- Last sheet in the stack of one stator tooth. Twelve such stacks, each 52 mm high, close into a ring in a servo motor.
- Datum: motor axis, x outward along the tooth's middle.
- The sheet below has two pegs, 1.2 mm across and 0.25 high, at x 30 and 34.6. Stacks leave the press one after another and must come apart here.
- Frame: 75 mm bore, shrunk over the ring 0.09 tight.
- Rotor: 41.1 mm across, ten poles, up to 5000 rpm, about 0.85 T in the gap.
- Coil: 32 turns of 0.95 mm wire, wound before the ring is closed.
- Insulator: three 1.4 mm pegs, at (26, 0) and (34.5, ±5).
- A 2 mm pin lies half in the back of one stack, at x 37.5, as a key against the frame.
- 360,000 a year.

Ten poles at 5000 rpm take the flux through 417 cycles a second, so the stack is made of thin sheet: M400-50A, 0.5 mm, pierced and blanked in a progressive die.

Where other sheets need a peg, this one has a plain 1.2 mm hole. The pegs below enter it by 0.25 mm, half its thickness, and nothing stands out on top to catch the next stack.

The tooth is 6.4 mm wide. Flux from an 11 mm pitch at 0.85 T gives 1.46 T in it, and 1.9 T beside its peg hole. Half of that flux gives 1.4 T in the 3.4 mm of yoke at the seams, and 1.8 T at the yoke's peg holes. The tip widens to 9.6 mm to gather flux and keep the coil in.

A tongue of 0.8 mm radius on one side fits a groove on the other, so one shape closes the ring. The notch in the back takes the key pin. Holes of 1.6 mm take the insulator's pegs with 0.1 mm of play all round.

The model, in CadQuery:

```python
"""Stator end lamination."""

import math
import cadquery as cq

STATOR_D = 75
TEETH = 12
LAMINA = 0.5
TOOTH_PITCH = 360 / TEETH
INTERLOCK_D = 1.2  # half-sheared pegs, by which the die clinches each sheet to the last
STATOR_LOCKS = [(30, 0), (34.6, 0)]
STATOR_BORE, SHRINK_FIT = 42, 0.09  # the fit lasts to a frame of 114 C; key and bond hold beyond that
TOOTH_W, TOOTH_ROOT, YOKE_IN, TIP_EDGE, TIP_W = 6.4, 22.6, 33, 21.5, 9.6
TONGUE_AT, TONGUE_R, BACK_NOTCH_R = 35.8, 0.8, 1.02  # the winder holds a segment by its notch
PEG_SPOTS = [(26, 0), (34.5, 5), (34.5, -5)]
PEG_HOLE = 1.6
SLOT_R = 0.5


def polar(r, angle):
    return r * math.cos(math.radians(angle)), r * math.sin(math.radians(angle))


def lean(length, angle):
    return length * math.tan(math.radians(angle))


def disc(r, at=(0, 0)):
    return cq.Workplane("XY").moveTo(*at).circle(r).extrude(LAMINA)


def stator_blank():
    """One tooth with its share of the yoke, a tongue on one side and a groove on the other."""
    side, outer = TOOTH_PITCH / 2, (STATOR_D + SHRINK_FIT) / 2
    half = [
        (YOKE_IN, lean(YOKE_IN, side)),
        (YOKE_IN, TOOTH_W / 2),
        (TOOTH_ROOT, TOOTH_W / 2),
        (TIP_EDGE, TIP_W / 2),
        (STATOR_BORE / 2 - 2, TIP_W / 2 - 0.4),
    ]
    corners = [polar(outer + 3, -side), polar(outer + 3, side), *half, *[(x, -y) for x, y in reversed(half)]]
    slot_corners = cq.selectors.BoxSelector(
        (TOOTH_ROOT - 0.1, -TOOTH_W / 2 - 0.1, -1),
        (YOKE_IN + 0.1, TOOTH_W / 2 + 0.1, LAMINA + 1),
    )
    return (
        cq.Workplane("XY")
        .polyline(corners)
        .close()
        .extrude(LAMINA)
        .edges("|Z")
        .edges(slot_corners)
        .fillet(SLOT_R)
        .intersect(disc(outer))
        .cut(disc(STATOR_BORE / 2))
        .union(disc(TONGUE_R, polar(TONGUE_AT, side)))
        .cut(disc(TONGUE_R, polar(TONGUE_AT, -side)))
        .cut(disc(BACK_NOTCH_R, (outer, 0)))
    )


# The end sheet of a stack is pierced at each lock, so that the stack parts from the next.
result = (
    stator_blank()
    .faces(">Z")
    .workplane(origin=(0, 0, LAMINA))
    .pushPoints(PEG_SPOTS)
    .hole(PEG_HOLE)
    .faces(">Z")
    .workplane(origin=(0, 0, LAMINA))
    .pushPoints(STATOR_LOCKS)
    .hole(INTERLOCK_D)
)
```
